- Holds an inductive sensor in the wall of a round cylinder, and lets a fitter shift it 2 mm each way along the cylinder before fixing it.
- Datum: the flat on the cylinder's wall, and the sensor's axis at mid-setting.
- Sensor: M5 × 0.5, 30 mm long, pointing inward, with a thin nut 2.5 mm high and 8 mm across flats. Its tip must stand 30.5 mm below the flat, so its cable end lies 0.5 mm below the flat.
- Hole for the sensor in the wall: 9 mm; it should stay covered against dust.
- Pocket round that hole: 7.1 mm deep, 15 mm wide, from 12 mm before the axis to 24 mm behind it.
- Fixing points: two M3 threads in the flat, 35 and 44 mm behind the axis, the only ones a key can reach.
- End of the flat: the cylinder has two sensors, and 52.75 mm behind the rear one's axis its next part stands 0.5 mm higher than the flat.
- Vibration from a router spindle.
- 3,000 a year.

A flat strip on the wall would lie above the sensor's end and never reach its thread. So the strip is cranked down by 7 mm, and its foot lies in the pocket with 0.1 mm to spare. The nut then locks the sensor from above, and the cable end stays free.

It is laser-cut from 2.66 mm DC01, bent twice by 30° and zinc plated. That thickness gives the M5 × 0.5 thread about five turns. The gentle bends have a 2.5 mm inside radius and end clear of the tapped hole.

The strip is 12 mm wide, and the foot reaches 8 mm past the axis. At either end of the setting it still covers the 9 mm hole. A single slot, 3.4 mm wide, takes both M3 screws. Its centres are 13 mm apart for screws 9 mm apart, which allows the 2 mm each way, and two screws in one slot keep the strip straight while it slides.

The rear sensor sets the strip's length, 58 mm. Its end lies 50 mm behind the axis. If it were 1 mm longer, it would meet the step at the end of the flat after 1.75 mm, and the rearward shift would fall 0.25 mm short. This length leaves 0.75 mm free at the full 2 mm, and 2.3 mm of steel beyond the slot.

CAD program (FreeCAD, mm):

```python
"""Sensor slider. Carries a sensor and covers its hole; two screws clamp it through the slot."""

import FreeCAD as App
import Part
from FreeCAD import Vector
from math import radians, tan

SENSOR_D = 5
SENSOR_SLIDE = 4
SLIDER_L, SLIDER_W, SLIDER_T, SLIDER_R, SLIDER_NOSE, SLIDER_SLOT, SLIDER_SCREWS = 58, 12, 2.66, 2, 8, 3.4, (35, 44)
CRANK, CRANK_ANGLE, CRANK_R = 7, 30, 2.5  # the slider's foot lies in the pocket, where it reaches the sensor's thread and leaves the cable end free


def fillet_bends(shape, points, radius):
    edges = [e for e in shape.Edges if any((e.CenterOfMass - p).Length < 0.01 for p in points)]
    return shape.makeFillet(radius, edges)


first, last = SLIDER_SCREWS
knee = SLIDER_NOSE + CRANK / tan(radians(CRANK_ANGLE))
start, end = -SLIDER_NOSE, SLIDER_L - SLIDER_NOSE  # slid fully back, the end still clears the step behind the rear sensor's flat
lean = SLIDER_T / 2 * tan(radians(CRANK_ANGLE / 2))

# side view, with sharp bends
lower = [
    Vector(start, 0, -CRANK),
    Vector(SLIDER_NOSE + lean, 0, -CRANK),
    Vector(knee + lean, 0, 0),
    Vector(end, 0, 0),
]
upper = [
    Vector(start, 0, SLIDER_T - CRANK),
    Vector(SLIDER_NOSE - lean, 0, SLIDER_T - CRANK),
    Vector(knee - lean, 0, SLIDER_T),
    Vector(end, 0, SLIDER_T),
]
outline = Part.makePolygon(lower + upper[::-1] + lower[:1])
slider = Part.Face(outline).extrude(Vector(0, SLIDER_W, 0))
slider.translate(Vector(0, -SLIDER_W / 2, 0))

slider = fillet_bends(slider, [upper[1], lower[2]], CRANK_R)
slider = fillet_bends(slider, [lower[1], upper[2]], CRANK_R + SLIDER_T)

# upright edges at both ends
ends = [
    e for e in slider.Edges
    if abs(e.CenterOfMass.y) > SLIDER_W / 2 - 0.01
    and (e.CenterOfMass.x < start + 0.01 or e.CenterOfMass.x > end - 0.01)
]
slider = slider.makeFillet(SLIDER_R, ends)

# slot for the screws
x0, x1, r = first - SENSOR_SLIDE / 2, last + SENSOR_SLIDE / 2, SLIDER_SLOT / 2
slot = Part.Wire([
    Part.LineSegment(Vector(x0, -r, 0), Vector(x1, -r, 0)).toShape(),
    Part.Arc(Vector(x1, -r, 0), Vector(x1 + r, 0, 0), Vector(x1, r, 0)).toShape(),
    Part.LineSegment(Vector(x1, r, 0), Vector(x0, r, 0)).toShape(),
    Part.Arc(Vector(x0, r, 0), Vector(x0 - r, 0, 0), Vector(x0, -r, 0)).toShape(),
])
slider = slider.cut(Part.Face(slot).extrude(Vector(0, 0, SLIDER_T)))

# sensor hole
slider = slider.cut(Part.makeCylinder(SENSOR_D / 2, 2 * SLIDER_T, Vector(0, 0, SLIDER_T - CRANK), Vector(0, 0, -1)))

result = slider
Part.show(result)
```
